- Closes the upper end of a linear actuator, guides its rod and keeps dirt out.
- Datum: the barrel's end face and axis. The barrel is 75 square with 8 mm corner radii, bore 63, with four M6 threads on 58 × 58.
- Rod: 35, ground. It runs in a bronze bush 39 × 20 long, pressed in, behind a wiper 45 × 7.
- Below, inside the barrel, a polyurethane buffer ring, 55 outside and 41 inside, needs a flat face. The piston strikes it with up to 11 kN.
- Above, a cover 8 thick lies on the part, held by four M5 screws on a 70 circle, halfway between the barrel's screws.
- A shroud 114 wide inside surrounds everything.
- 600 a year.

Bush and wiper must share one axis, so the cap is turned with all its seats in one chucking. 6061-T6 aluminium machines fast.

Above its 5 mm spigot it is 27 mm long: the wiper's 7, a 1 mm gap, the bush's 20, less 1 mm that reaches into the spigot. Below the bush the bore narrows to 36 mm, which gives the bush a shoulder and still clears the rod.

The spigot is 62.7 mm across in a 63 mm bore. This play lets the rod centre the cap before the screws are tightened. The spigot's end is the buffer's flat face.

At 100 mm across the cap covers the barrel's corners, which lie 49.7 mm from the axis. Four M6 screws sit in counterbores 7 deep, so the cover lies flat. A full blow gives each 11,000 / 4 = 2,750 N, or 137 MPa. The M5 threads are 11 mm deep.

The part in OpenSCAD (millimetres):

```openscad
// Front cap.

$fn = 192;
eps = 0.01;

CLEAR_M6 = 6.6;
COUNTERBORE = [11, 7];
CROWN_TAP = 11;
BORE = 63;
PORT = 58;
CAP_SPIGOT = 5;
CAP_L = 27;
CAP_D = 100;
CAP_PCD = 70;
ROD_BUSH = [39, 20];
WIPER = [45, 7];
ROD_D = 35;
M5 = [5, 4.2, 0.8];  // thread, core, pitch

function polar(r, degrees) = [r * cos(degrees), r * sin(degrees)];

function circle_of(pcd, start = 0, count = 4) =
    [for (k = [0 : count - 1]) polar(pcd / 2, start + k * 360 / count)];

function corners(w, h) = [for (i = [-1, 1], j = [-1, 1]) [i * w / 2, j * h / 2]];

// Revolves a profile of [diameter, z] about Z.
module turned(profile) {
    rotate_extrude()
        polygon([for (p = profile) [p[0] / 2, p[1]]]);
}

// Holes down from z = 0.
module drilled(points, d, depth, tip = false) {
    for (p = points)
        translate(p) {
            translate([0, 0, -depth])
                cylinder(d = d, h = depth + eps);
            if (tip)
                turned([[0, eps - depth], [d, eps - depth], [d, -depth], [0, -depth - d / 2 / tan(59)]]);
        }
}

// Blind threads, drilled three pitches deeper.
module tapped(points, size, depth) {
    drilled(points, size[0], depth);
    drilled(points, size[1], depth + 3 * size[2], tip = true);
}

CAP_OUTSIDE = [
    [BORE - 2.3, -CAP_SPIGOT],
    [BORE - 0.3, 1 - CAP_SPIGOT],
    [BORE - 0.3, 0],
    [CAP_D, 0],
    [CAP_D, CAP_L - 1],
    [CAP_D - 2, CAP_L]
];
ROD_BUSH_Z = CAP_L - WIPER[1] - 1 - ROD_BUSH[1];
CAP_BORE = [
    [WIPER[0] + 1, CAP_L],
    [WIPER[0], CAP_L - 0.5],
    [WIPER[0], CAP_L - WIPER[1]],
    [ROD_BUSH[0] + 1, CAP_L - WIPER[1]],
    [ROD_BUSH[0], CAP_L - WIPER[1] - 0.5],
    [ROD_BUSH[0], ROD_BUSH_Z],
    [ROD_D + 1, ROD_BUSH_Z],
    [ROD_D + 1, -CAP_SPIGOT]
];

difference() {
    turned(concat(CAP_OUTSIDE, CAP_BORE));
    translate([0, 0, CAP_L]) {
        drilled(corners(PORT, PORT), COUNTERBORE[0], COUNTERBORE[1]);
        drilled(corners(PORT, PORT), CLEAR_M6, CAP_L + eps);
        tapped(circle_of(CAP_PCD), M5, CROWN_TAP);
    }
}
```
